Each of the two doors on a chip-test socket swings through 86 degrees on two short hinge pins, 2,000 pins a year, at up to 125 °C. Measured along the pin from the inner face of the plastic base, a lug fills 0 to 2.55 mm, steel links 3.2 to 4.2 and 5.6 to 6.6 mm, and an outer cheek 6.8 to 8.2 mm, all with 2 mm holes in line. Moving parts pass about 0.3 mm beyond both ends, so the pin must not creep out and touch them; with the doors shut, the two links together load it sideways with up to 77 N.

With moving parts at both ends there is no room for a head, so this is a plain pin, 8 mm long within the 8.2 mm of plastic. A standard 1.5 mm E-clip holds it from the middle. Its groove starts 4.85 mm from the outer end, which puts the 0.4 mm clip in the 0.65 mm gap between lug and inner link. Trapped there, it stops the pin both ways.

The diameter is 1.96 mm, to turn freely in 2 mm holes. The groove, 1.5 mm across at its bottom, is the weakest section. If both links pull alike, the lug carries 32 N: 32 x 1.9 / 0.33 = 180 MPa, against a yield near 240 MPa. An uneven pull is to be tested.

I turn it from 303 stainless, which cuts freely, and fit it with stiff heat-proof grease so that it doesn't gall in the steel links. A 0.15 mm chamfer on the inner end leads it through the four holes.

The model, in build123d:

```python
"""Pivot pin, in mm. It stands on its outer end, at z = 0, with its inner end up.

LUG_X, PIVOT_CLIP_X and PIVOT_PIN_END count outward from the middle of the socket; the base's inner face is at 22.4 there.
LUG_X is taken at the lug's foot, which is 0.06 wider on each side than the lug is at the pin.
"""

from build123d import *

SIDE_PLAY = 0.1
PIN_D = 1.96
PIN_CHAMFER = 0.15
GROOVE_D, GROOVE_W, CLIP_T = 1.5, 0.5, 0.4  # DIN 6799 1.5
LUG_X, PIVOT_PIN_END, PIVOT_PIN_L = (22.35, 25), 30.4, 8
PIVOT_CLIP_X = LUG_X[1] + SIDE_PLAY
PIVOT_GROOVE = PIVOT_PIN_END - PIVOT_CLIP_X - (CLIP_T + GROOVE_W) / 2
ON_FLOOR = (Align.CENTER, Align.CENTER, Align.MIN)


def level(z):
    return Plane.XY.offset(z)


def grooved_pin(length, *grooves):
    with BuildPart() as pin:
        Cylinder(PIN_D / 2, length, align=ON_FLOOR)
        chamfer(pin.edges().sort_by(Axis.Z)[-1], PIN_CHAMFER)
        with BuildSketch(*map(level, grooves)):
            Circle(PIN_D)
            Circle(GROOVE_D / 2, mode=Mode.SUBTRACT)
        extrude(amount=GROOVE_W, mode=Mode.SUBTRACT)
    return pin.part


result = grooved_pin(PIVOT_PIN_L, PIVOT_GROOVE)
```
